A travel motor drives its trolley's axle by a roller chain of 50 links, pitch 9.525 mm, and needs a mount that can follow at least 1 % of chain wear. Taking the motor's axis as datum, the axle lies 152 mm up and 55 mm to one side. The motor has a 60 mm square flange, a 50 mm pilot and four M5 clearance holes on a 70 mm circle. The mount lies in a recess of the trolley's side plate, 8 mm deep and 99 mm tall; the motor's face must stay below that plate's surface. Four M5 threads in the recess's floor, 20 mm apart across and 77 mm apart in height, take the clamping screws. They lie evenly about the recess's middle, which is 1.5 mm below the motor's axis with a new chain. An emergency stop pulls 640 N on the chain. Two hundred a year, for dry indoor use.

A flat plate that slides up and down in the recess is enough. At 5 mm thick, S235 gives the motor's M5 x 12 screws 4 mm of thread and leaves the motor's face 3 mm below the surface.

The plate is 60 mm wide, like the motor, and 94 mm tall. Its ends stand clear of the flange and hold four upright slots, 20 mm apart across and 77 mm apart in height, so the clamping screws can be reached beside the motor. The bore is 50.3 mm for the pilot.

Each slot is 5.8 mm wide with 4 mm between its end centres, so an M5 screw allows 4.8 mm of travel. Set 1.5 mm above the middle with a new chain, the motor can drop 3.9 mm. That takes up about 7.3 mm of a 476 mm chain, or 1.5 %. Laser cutting makes it all except the threads.

The model, in build123d:

```python
"""Motor slide. Carries the travel motor on the trolley's side plate. The motor's axis is the z axis; y points up, along the slots."""

import math
from build123d import *

MOTOR_SQ = 60
MOTOR_PILOT = 50
MOTOR_PCD = 70
SLIDE_T = 5
SLIDE_HALF = 47
SLIDE_SCREW = (10, 38.5)
SLIDE_SLOT = 5.8
TAKE_UP = 4
HIGH = (Align.CENTER, Align.CENTER, Align.MAX)
UP = (0, 0, 1)
RIGHT = (1, 0, 0)
BACK = (0, 1, 0)


def at(x, y, z, way=UP, x_dir=None):
    """A place whose z axis points along way."""
    return Plane((x, y, z), x_dir=x_dir or (RIGHT if way[0] == 0 else BACK), z_dir=way).location


def circle(d, angles):
    angles = [360 * k / angles for k in range(angles)] if isinstance(angles, int) else angles
    return [(d / 2 * math.cos(math.radians(a)), d / 2 * math.sin(math.radians(a))) for a in angles]


def square(d):
    """Four holes on a bolt circle, at 45 degrees."""
    return circle(d, (45, 135, 225, 315))


def corners(x, y):
    return [(i * x, j * y) for i in (-1, 1) for j in (-1, 1)]


def both_sides(points):
    """An outline from its right half, given from the bottom up."""
    return [*points, *[(-u, v) for u, v in points[::-1]]]


def outline(points, r=0, plane=Plane.XY):
    with BuildSketch(plane) as sketch:
        with BuildLine():
            Polyline(*points, close=True)
        make_face()
        if r:
            fillet(sketch.vertices(), r)
    return sketch.sketch


def raise_(sketch, amount, plane=Plane.XY, mode=Mode.ADD):
    extrude(sketch, amount=abs(amount), dir=plane.z_dir * math.copysign(1, amount), mode=mode)


def cut(sketch, amount, plane=Plane.XY):
    raise_(sketch, amount, plane, Mode.SUBTRACT)


def bore(face, points, d, depth, lead=0):
    """Round holes that go into a face, with a lead-in at the mouth if asked."""
    face = face.location if isinstance(face, Plane) else face
    with Locations(*[face * Pos(u, v) for u, v in points]):
        Cylinder(d / 2, depth, align=HIGH, mode=Mode.SUBTRACT)
        if lead:
            Cone(d / 2 - lead, d / 2 + lead, 2 * lead, align=HIGH, mode=Mode.SUBTRACT)


def slots(points, d, turn, depth):
    """Tensioning slots, up from z = 0."""
    with BuildSketch() as sketch:
        with Locations(*points):
            SlotCenterToCenter(TAKE_UP, d, rotation=turn)
    cut(sketch.sketch, depth)


top, half = at(0, 0, SLIDE_T), MOTOR_SQ / 2
with BuildPart() as slide:
    raise_(outline(both_sides([(half - 12, -SLIDE_HALF), (half, -half - 2), (half, half + 2), (half - 12, SLIDE_HALF)]), 3), SLIDE_T)
    bore(top, [(0, 0)], MOTOR_PILOT + 0.3, SLIDE_T)
    bore(top, square(MOTOR_PCD), 5, SLIDE_T)
    slots(corners(*SLIDE_SCREW), SLIDE_SLOT, 90, SLIDE_T)

result = slide.part
```
